Supports one bolted fuse contact above the base of a 600 V holder. Datum: stud axis and front face of the copper contact; "outward" means away from the fuse.

- Copper contact 32 x 5 mm, ending 20 mm inward, bent back on a line 27 mm outward. A 4.2 x 16 tapping screw holds it 13 mm inward.
- Behind it sit an 18 mm washer, 2 mm thick, and an M8 bolt head, 13 mm across flats and 5.3 high. Hold the head against 20 Nm.
- The fuse blade, 41 mm wide, must bear on copper only. The fuse's body, 54 mm across, starts 24 mm inward and reaches 24 mm behind the datum.
- Base: two screw seats 92 mm behind the datum, 27 mm outward, 22 mm either side; floor at 104 mm. A copper strip 32 x 5 may lie on the floor along the centre line.
- Two positions have an opening in the floor underneath: one from 34 mm inward to 8.5 mm outward, the other from 21.5 mm inward to 20.8 mm outward.
- Side force 325 N, 3 mm in front of the contact.
- Walls beside it, the nearest 30.3 mm from the centre line.
- 24,000 a year, one design for every position.

It must insulate, stand stiffly and hold a nut-like pocket, so it is moulded in glass-filled PA6. The column is about 41 mm square and hollow, with 2 mm walls.

The side force tips it with 325 N x 95 mm = 31 Nm. Across the two screws, 44 mm apart, that is about 700 N of pull on one. The ears are therefore 4 mm thick and gusseted into the column. Two toes reach 38 mm inward, past either opening in the floor, and a groove in the foot bridges the copper strip. Over the second opening only toes and ears bear.

The contact lies in a seat 4.3 mm deep whose rims stop 0.7 mm below the copper's face, so the blade never touches plastic. Under it a slot 13.4 mm wide, closed by a half hexagon, keys the bolt's head. It is open outward, so contact, bolt and washer can slide in together. The clamping force stays in metal, and creep can't relax it.

The model, in FreeCAD:

```python
"""Pedestal. Backs and keys a copper contact, holds the bolt's head against turning, and bridges the copper strip on the floor.

The origin lies on the stud's axis, 9 mm behind the contact's front face; y runs to the rear and z outward.
"""

import FreeCAD as App
import Part
from FreeCAD import Vector
from math import atan2, cos, radians, sin, sqrt, tan

DRAFT = 0.6
WALL = 2.5
PLAY = 0.2
SIDES = (-1, 1)
HALF = 125
FLOOR = 95
SEAT_Y = 83
WASHER_D = 18
WASHER_T = 2
BOLT_KEY = 13
PAD_SCREW_L = 16
TRACK_W = 32
TRACK_T = 5
TRACK_HOLE = 5.2
PAD_Y = -9
RISER = 27
PAD_SCREW = 13
PAD_BACK = PAD_Y + TRACK_T
POST_HALF, POST_LOW, POST_HIGH, POST_WALL, POST_TOE, POST_TRAY = 20.6, -21.5, 19.3, 2, -38, 8.2
EAR_X, EAR_HALF, EAR_END, EAR_T, GUSSET_Y, DECK = 22, 29.3, 33, 4, 50, PAD_BACK + POST_TRAY + WALL
FRONT = Vector(0, -1, 0)
BACK = Vector(0, 1, 0)


def front(y, *corners):
    """Points by their x and z."""
    return [Vector(u, y, v) for u, v in corners]


def side(x, *corners):
    """Points by their y and z."""
    return [Vector(x, u, v) for u, v in corners]


def rect(u0, u1, v0, v1):
    """A rectangle by its edges."""
    u0, u1 = sorted((u0, u1))
    v0, v1 = sorted((v0, v1))
    return [(u0, v0), (u1, v0), (u1, v1), (u0, v1)]


def face(points):
    """A flat face by its corners."""
    return Part.Face(Part.makePolygon(points + points[:1]))


def drafted(corners, y, amount, taper=DRAFT):
    """A polygon, anticlockwise in x and z, extruded toward the front with its sides leaning in."""
    inset = abs(amount) * tan(radians(taper))
    near = front(y, *corners)
    far = []
    for a, b, c in zip(near[-1:] + near[:-1], near, near[1:] + near[:1]):
        m = FRONT.cross((b - a).normalize())
        n = FRONT.cross((c - b).normalize())
        far.append(b + FRONT * amount + (m + n) * (inset / (1 + m.dot(n))))
    faces = [face(near), face(far)]
    for a, b, c, d in zip(near, near[1:] + near[:1], far[1:] + far[:1], far):
        faces.append(face([a, b, c, d]))
    return Part.makeSolid(Part.makeShell(faces))


def hollow(y):
    """Outline of the column's hollow, with rounded corners."""
    inset = (FLOOR - y) * tan(radians(DRAFT))
    r = 1 - inset
    k = r * (1 - cos(radians(45)))
    u = POST_HALF - POST_WALL - inset
    v0, v1 = POST_LOW + POST_WALL + inset, POST_HIGH - POST_WALL - inset
    edges = [
        Part.LineSegment(*front(y, (r - u, v0), (u - r, v0))),
        Part.Arc(*front(y, (u - r, v0), (u - k, v0 + k), (u, v0 + r))),
        Part.LineSegment(*front(y, (u, v0 + r), (u, v1 - r))),
        Part.Arc(*front(y, (u, v1 - r), (u - k, v1 - k), (u - r, v1))),
        Part.LineSegment(*front(y, (u - r, v1), (r - u, v1))),
        Part.Arc(*front(y, (r - u, v1), (k - u, v1 - k), (-u, v1 - r))),
        Part.LineSegment(*front(y, (-u, v1 - r), (-u, v0 + r))),
        Part.Arc(*front(y, (-u, v0 + r), (k - u, v0 + k), (r - u, v0))),
    ]
    return Part.Wire([e.toShape() for e in edges])


def tray(y):
    """Outline of the pocket beside the washer."""
    inset = (y - PAD_BACK) * tan(radians(DRAFT))
    r = (WASHER_D + 3) / 2 + inset
    u0, u1 = 4 + inset, slot - 0.5 - inset
    v0, v1 = POST_LOW + 3.5 + inset, POST_HIGH - 3.5 - inset
    low = -sqrt(r**2 - u0**2)
    mid = atan2(low, u0) / 2
    lines = Part.makePolygon(front(y, (r, 0), (r, v1), (u1, v1), (u1, v0), (u0, v0), (u0, low)))
    arc = Part.Arc(*front(y, (u0, low), (r * cos(mid), r * sin(mid)), (r, 0)))
    return Part.Wire(lines.Edges + [arc.toShape()])


slot = TRACK_W / 2 + PLAY

# gussets of ears and toes
gussets = drafted(
    [
        (-EAR_HALF, POST_HIGH - WALL),
        (EAR_HALF, POST_HIGH - WALL),
        (EAR_HALF, EAR_END),
        (EAR_HALF - WALL, EAR_END),
        (EAR_HALF - WALL, POST_HIGH),
        (WALL - EAR_HALF, POST_HIGH),
        (WALL - EAR_HALF, EAR_END),
        (-EAR_HALF, EAR_END),
    ],
    SEAT_Y,
    SEAT_Y - GUSSET_Y,
)
toes = [
    drafted(rect(s * (POST_HALF - WALL), s * POST_HALF, POST_TOE, 0), SEAT_Y, SEAT_Y - GUSSET_Y)
    for s in SIDES
]
slopes = [
    side(-HALF, (SEAT_Y - EAR_T, POST_TOE), (GUSSET_Y, POST_LOW + 1), (GUSSET_Y, POST_TOE)),
    side(-HALF, (SEAT_Y - EAR_T - 1, EAR_END), (GUSSET_Y, POST_HIGH + 1), (GUSSET_Y, EAR_END)),
]
gussets = gussets.multiFuse(toes).cut([face(s).extrude(Vector(2 * HALF, 0, 0)) for s in slopes])

# column
column = drafted(rect(-POST_HALF, POST_HALF, POST_LOW, POST_HIGH), SEAT_Y, SEAT_Y - PAD_Y - 0.7)

# foot; its toes reach past a window in the floor
foot = drafted(
    [
        (-POST_HALF, POST_TOE),
        (WALL - POST_HALF, POST_TOE),
        (WALL - POST_HALF, POST_LOW),
        (POST_HALF - WALL, POST_LOW),
        (POST_HALF - WALL, POST_TOE),
        (POST_HALF, POST_TOE),
        (POST_HALF, POST_HIGH),
        (-POST_HALF, POST_HIGH),
    ],
    SEAT_Y,
    SEAT_Y - FLOOR,
)

# ears
ear = drafted(rect(slot + 0.3, EAR_HALF - 1, POST_HIGH - 1, EAR_END), SEAT_Y, EAR_T)
ear = ear.cut(
    Part.makeCone(
        TRACK_HOLE / 2,
        TRACK_HOLE / 2 + EAR_T * tan(radians(DRAFT)),
        EAR_T,
        Vector(EAR_X, SEAT_Y, RISER),
        FRONT,
    )
)
ears = [ear, ear.mirror(Vector(0, 0, 0), Vector(1, 0, 0))]

post = gussets.fuse(column).removeSplitter()
post = post.fuse(foot).removeSplitter()
post = post.multiFuse(ears).removeSplitter()
post = post.cut(Part.makeLoft([hollow(FLOOR), hollow(DECK)], True, True))

# boss of the contact's screw
post = post.fuse(drafted(rect(-4, 4, POST_LOW + 2, 4 - PAD_SCREW), DECK, -3.5, 1)).removeSplitter()

for y, depth in ((PAD_Y, -TRACK_T), (FLOOR, TRACK_T)):  # seats of contact and strip
    post = post.cut(drafted(rect(-slot - 0.05, slot + 0.05, POST_TOE, EAR_END), y, depth, 1))

# washer and head slide in from the outward end
r = (WASHER_D + 0.6) / 2
lines = Part.makePolygon(front(PAD_BACK, (r, 0), (r, RISER), (-r, RISER), (-r, 0)))
arc = Part.Arc(*front(PAD_BACK, (-r, 0), (0, -r), (r, 0)))
washer = Part.Face(Part.Wire(lines.Edges + [arc.toShape()])).extrude(BACK * (WASHER_T + 0.8))
post = post.cut(washer)

flat = BOLT_KEY / 2 + PLAY
key = drafted(
    [
        (-flat, -flat * tan(radians(30))),
        (0, -flat / cos(radians(30))),
        (flat, -flat * tan(radians(30))),
        (flat, EAR_END),
        (-flat, EAR_END),
    ],
    PAD_BACK,
    -POST_TRAY,
)
pocket = Part.makeLoft([tray(PAD_BACK), tray(PAD_BACK + POST_TRAY)], True, True)
post = post.cut([key, pocket, pocket.mirror(Vector(0, 0, 0), Vector(1, 0, 0))])

post = post.cut(Part.makeCylinder(1.7, PAD_SCREW_L + 1.2, Vector(0, PAD_Y, -PAD_SCREW), BACK))

result = post.removeSplitter()
Part.show(result)
```
